To throw off eight used pipette tips, this part is driven down 5 mm by two 2.5 mm rods at (-27, 6.2) and (27, -6.2). Datum is the rims of the seated tips, 6.6 mm across, at 9 mm pitch along x. A tip holds with about 5 N and lets go after 0.6 mm; the drive can spare about 15 N. The cones are at most 5.6 mm across up to 6.8 mm height, then swell to 7 mm. When tips are fitted, cones and tips rise 1.5 mm toward the part, and it must stay 2 mm clear of the rims in neighbouring rows, 9 mm away. The rods end at 6.5 mm. The housing's opening, 74 x 19 mm with corners of 4.5 mm radius, has its edge at 8 mm and must stay closed throughout. Fixed ribs within 5 mm of the row come down to 12.5 mm, other parts to 14.7 mm. Bleach and steam at 121 °C; 12,000 a year.

Eight tips at once would take 40 N, so they have to leave in turn. Each cone passes through a sleeve, and the sleeves end 2.0, 2.3, 2.6 and 2.9 mm above the rims from the outer pair inwards. The peaks then come two tips at a time, and the last pair is still pushed 2.1 mm. With the cones pushed home, 0.5 mm remains over the nearest rim.

The rest is a tray in PP-GF30, about 73 x 18 mm, with 1.3 mm walls. Its underside lies 5 mm up, so it clears the neighbouring rows by 3.5 mm during fitting. Its rim rises to 14.5 mm; driven down, it is still 1.5 mm inside the housing. The rim also stiffens the floor, and a 0.8 mm radius eases the inner corner.

The sleeves' bore of about 6.05 mm clears the cones but covers only 0.27 mm of each rim. Two bosses hold the rods in 2.475 mm press holes, 5 mm deep.

The model, in build123d:

```python
"""Ejector bar. Drawn with z = 0 at the tray's underside, 5 mm above the rims of the seated tips.
TIP_L, HEAD_Z, BAR_Z and ROD_Z count from the tips' lower ends, 52 mm below those rims."""

import math
from build123d import *

DRAFT = 0.6
LEAN = math.tan(math.radians(DRAFT))
UP = (0, 0, 1)
DOWN = (0, 0, -1)
CHANNELS = 8
PITCH = 9
CHANNEL_X = [(k - (CHANNELS - 1) / 2) * PITCH for k in range(CHANNELS)]
EJECT = 5
TIP_L = 52
RETREAT = 1.5
HEAD_T = 22
HEAD_R = 6
HEAD_WALL = 1.5
HEAD_Z = 60
ROOM_T = HEAD_T - 2 * HEAD_WALL
BAR_Z, BAR_W, BAR_T = 57, 73, ROOM_T - 0.8
BAR_H, BAR_BOSS_H, BAR_WALL, BAR_ROOT_R = HEAD_Z + EJECT + 1.5 - BAR_Z, 6.5, 1.3, 0.8  # its rim never leaves the shells
SLEEVE_GAPS = [RETREAT + 0.5 + 0.3 * min(k, CHANNELS - 1 - k) for k in range(CHANNELS)]  # 0.5 to 1.4 over tips that are pushed home; two leave at a time
POCKET_Y = 6.2
GUIDES, LEGS, RODS = ([(s * k * PITCH, s * POCKET_Y) for s in (1, -1)] for k in (1, -1, -3))
ROD_D = 2.5
ROD_Z = BAR_Z + 1.5


def revolved(*outline):
    """A solid of revolution about z, from (radius, height) corners."""
    return Solid.revolve(Face(Wire.make_polygon([(r, 0, z) for r, z in outline])), 360, Axis.Z)


def rod(d, length, at=(0, 0, 0), way=UP):
    return Solid.make_cylinder(d / 2, length, Plane(at, z_dir=way))


def post(d, length, at, way=UP):
    """A boss or a core pin with draft, d across at its root."""
    return Solid.make_cone(d / 2, d / 2 - LEAN * length, length, Plane(at, z_dir=way))


with BuildPart() as bar:
    with BuildSketch():
        RectangleRounded(BAR_W, BAR_T, HEAD_R - HEAD_WALL)
    extrude(amount=BAR_H, taper=-DRAFT)
    chamfer(bar.faces().sort_by(Axis.Z)[0].edges(), 0.7)
    with BuildSketch(Plane.XY.offset(ROD_Z - BAR_Z)):
        RectangleRounded(BAR_W - 2 * BAR_WALL, BAR_T - 2 * BAR_WALL, HEAD_R - HEAD_WALL - BAR_WALL)
    extrude(amount=BAR_H, taper=-DRAFT, mode=Mode.SUBTRACT)
    fillet(bar.faces().filter_by(Plane.XY).sort_by(Axis.Z)[1].edges(), BAR_ROOT_R)
    add([post(4.9, BAR_BOSS_H - 1, (x, y, 1)) for x, y in RODS])
    for x, gap in zip(CHANNEL_X, SLEEVE_GAPS):
        end = TIP_L + gap - BAR_Z
        with Locations((x, 0)):
            add(revolved((0, end), (3.75, end), (3.8, -1.5), (4.2, 0), (0, 0)))
            add(post(6.15, 7, (0, 0, 2), DOWN), mode=Mode.SUBTRACT)
    add([rod(ROD_D - 0.025, BAR_H, (x, y, ROD_Z - BAR_Z)) for x, y in RODS], mode=Mode.SUBTRACT)

result = bar.part
```
